- Collects condensate from a vacuum instrument; two hang side by side on its rear wall. The user checks the level, unscrews a jar by hand and empties it.
- Datum: jar axis and rim.
- Head: thread 48 mm × 4 mm pitch, 14 mm deep, female. A soft seal ring, 37 to 48 mm, presses on the rim.
- Dip tube: 10 mm across, 12 mm off the axis, ends 26 mm below the rim. At least 126 ml must fit below its end.
- Room: wall 33.5 mm behind the axis; next jar 85 mm aside; bench 167 mm below the rim. The jar must drop clear of the dip tube.
- Load: full vacuum inside. Water and ethanol.
- 1,600 a year.

The level must show and the jar must bear vacuum and ethanol, so it is soda-lime glass, blown in a mould with its thread and then annealed.

- The body is 58 mm across, or 59 mm with its safety coat. That leaves 4 mm to the wall and 26 mm between the jars for fingers.
- It is 104 mm high. About 158 ml fits below the dip tube, and 62.5 mm stays free beneath, enough to lower the jar off a 26 mm tube.
- The wall is 3 mm. Under vacuum the flat bottom, taken as clamped at its edge, sees 0.75 × 0.1 × 26² / 3² = 5.6 MPa. That is low enough for annealed glass, but each new mould needs a proof test behind a guard. A jar that is scratched or knocked in use can still implode, and bare glass would throw its splinters at the user. So after annealing its outside gets a clear plastic safety coat, about 0.5 mm thick, that holds them together. The coat ends 14 mm below the rim, to stay clear of the head.
- The neck thickens to 4.8 mm, which gives the seal a broad rim. Its 38.4 mm bore still passes the off-centre dip tube. Square edges on the rim would chip, cut fingers and wear the seal, so both are rounded by 1 mm; 2.8 mm of flat rim is left for the seal.
- Rounded corners at foot and shoulder avoid sharp stress points and rinse clean.

The part in OpenSCAD (millimetres):

```openscad
// Jar. It stands on z = 0; its rim, the brief's datum, is at z = JAR_H.
// Its clear safety coat, 0.5 thick and ending 14 below the rim, isn't drawn.

$fn = 180;

JAR_D = 58;
JAR_H = 104;
JAR_WALL = 3;
NECK_D = 48;
NECK_H = 16;
RIM_ROUND = 1;  // both edges of the rim

// Points [r, z, corner radius] of the jar's outside, or of its room.
function jar_profile(wall) =
    let (r = JAR_D / 2 - wall, neck = NECK_D / 2 - 1.6 * wall)
    [
        [0, wall, 0],
        [r, wall, 10 - wall],
        [r, JAR_H - NECK_H - 7 - wall / 3, 8 - wall],
        [neck, JAR_H - NECK_H - wall / 3, 4 + wall],
        [neck, JAR_H + wall, RIM_ROUND],  // the room's corner lies above the rim
        [0, JAR_H + wall, 0]
    ];

function xy(p) = [p[0], p[1]];
function unit(v) = v / norm(v);

// Arc of the given radius that rounds corner p between points a and b.
function corner_arc(a, p, b, radius) =
    let (
        u = unit(a - p),
        v = unit(b - p),
        turn = acos(-u * v),
        sweep = sign(cross(v, u)) * turn,
        centre = p + unit(u + v) * radius / cos(turn / 2),
        from = p + u * radius * tan(turn / 2) - centre,
        start = atan2(from[1], from[0]),
        steps = ceil($fn * turn / 360)
    )
    [for (i = [0 : steps])
        let (angle = start + sweep * i / steps)
        centre + radius * [cos(angle), sin(angle)]];

module section(wall) {
    pts = jar_profile(wall);
    polygon([
        for (i = [0 : len(pts) - 1])
            each (pts[i][2] > 0
                ? corner_arc(xy(pts[i - 1]), xy(pts[i]), xy(pts[i + 1]), pts[i][2])
                : [xy(pts[i])])
    ]);
}

// Widens the room's mouth, which rounds the rim's inner edge.
module mouth() {
    bore = NECK_D / 2 - 1.6 * JAR_WALL;
    difference() {
        translate([bore - 1, JAR_H - RIM_ROUND]) square(RIM_ROUND + 1);
        translate([bore + RIM_ROUND, JAR_H - RIM_ROUND]) circle(RIM_ROUND);
    }
}

module jar() {
    rotate_extrude()
        difference() {
            section(0);
            section(JAR_WALL);
            mouth();
        }
}

jar();
```
